- Carries a pushing finger and a customer's tool on the slide plate of an air cylinder.
- Datum: the plate's front face, midway between its guide rods; x towards the finger, y across, z forward.
- Slide plate: x ±15, y ±32.5. M5 threads at x 8.6 and −11.4, y ±10. For 3 mm dowels, a hole at x 10, y −27 and a slot at x 10, y 27, both 6 mm deep.
- Finger, in front: M5 screws at x 21 and 31, y 0; 3 mm dowels at x 26, y ±5.5.
- Tool: a flat area of 55 x 60 mm, parallel to z, on the side away from the finger. The customer drills it.
- Loads: 201 N towards the plate at x 82; 60 N sideways at z 50.
- Indoors. Made a few at a time.

Two flat faces at right angles, in small numbers, suggest one piece of sheet: 304 stainless, 4.76 mm thick, laser cut and bent once. It needs no tooling and no paint.

The foot is 54 x 65 mm. The finger's load bends it most at the plate's edge: 201 x 67 / 245 mm³ = 55 MPa, about a quarter of the yield strength. The blade stands 81 mm high. After the bend, with its 6 mm inside radius, 70 x 65 mm stays flat for the customer's holes.

Only the M5 pair at x 8.6 is used, because the bend covers the other pair. With the plate's edge as pivot, those two screws share 201 x 67 / 6.4 = 2,100 N, which M5 screws hold.

Screw holes are 5.5 mm and do not locate anything. Four dowel holes, reamed to 2.98 mm for a press fit, place the bracket on the plate and the finger on the bracket.

The model, in build123d:

```python
"""Bracket. The foot lies on z = 0, the blade stands along z."""

from build123d import *

DOWN = (Align.CENTER, Align.CENTER, Align.MAX)
BREAK = 0.3  # usual edge chamfer
LEAD = 0.4  # lead-in at the mouth of a bore
BODY_T = 32
AXIS_X = -1.4  # middle of the slide plate's M5 threads
TOOL_PITCH = 20
LOCATOR_PRESS = 0.02
YOKE_DOWELS = [(10, -27), (10, 27)]  # under the bracket's foot
DOWEL_D = 3
BRACKET_T, BRACKET_R, BRACKET_W, BRACKET_L = 4.76, 6, 65, 81  # 3/16 inch plate, thickness
BRACKET_X, BRACKET_FOOT = -BODY_T / 2, 54  # length of the foot
BRACKET_HOLE = 5.5
FINGER_X = 15
FINGER_SCREWS = (6, 16)
FINGER_DOWELS = [(FINGER_X + sum(FINGER_SCREWS) / 2, z) for z in (-5.5, 5.5)]
BRACKET_HOLES = [(AXIS_X + TOOL_PITCH / 2, side * TOOL_PITCH / 2) for side in (-1, 1)] + [(FINGER_X + x, 0) for x in FINGER_SCREWS]


def bored(d, depth, lead=LEAD):
    """A flat-bottomed bore with its lead-in."""
    Cylinder(d / 2, depth, align=DOWN, mode=Mode.SUBTRACT)
    Cone(d / 2, d / 2 + lead, lead, align=DOWN, mode=Mode.SUBTRACT)


def face_at(origin, normal):
    return Plane(origin, z_dir=normal)


with BuildPart() as bracket:
    with BuildSketch(Plane.XZ) as section:
        with Locations((BRACKET_X, 0)):
            Rectangle(BRACKET_FOOT, BRACKET_T, align=Align.MIN)
            Rectangle(BRACKET_T, BRACKET_L, align=Align.MIN)
        fillet(section.vertices().sort_by_distance((BRACKET_X + BRACKET_T, BRACKET_T))[0], BRACKET_R)
        fillet(section.vertices().sort_by_distance((BRACKET_X, 0))[0], BRACKET_R + BRACKET_T)
    extrude(amount=BRACKET_W / 2, both=True)
    with Locations(*BRACKET_HOLES):
        Hole(BRACKET_HOLE / 2)
    with Locations(*[face_at((x, y, 0), (0, 0, -1)) for x, y in YOKE_DOWELS], *[(x, y, BRACKET_T) for x, y in FINGER_DOWELS]):
        bored(DOWEL_D - LOCATOR_PRESS, BRACKET_T, BREAK)

result = bracket.part
```
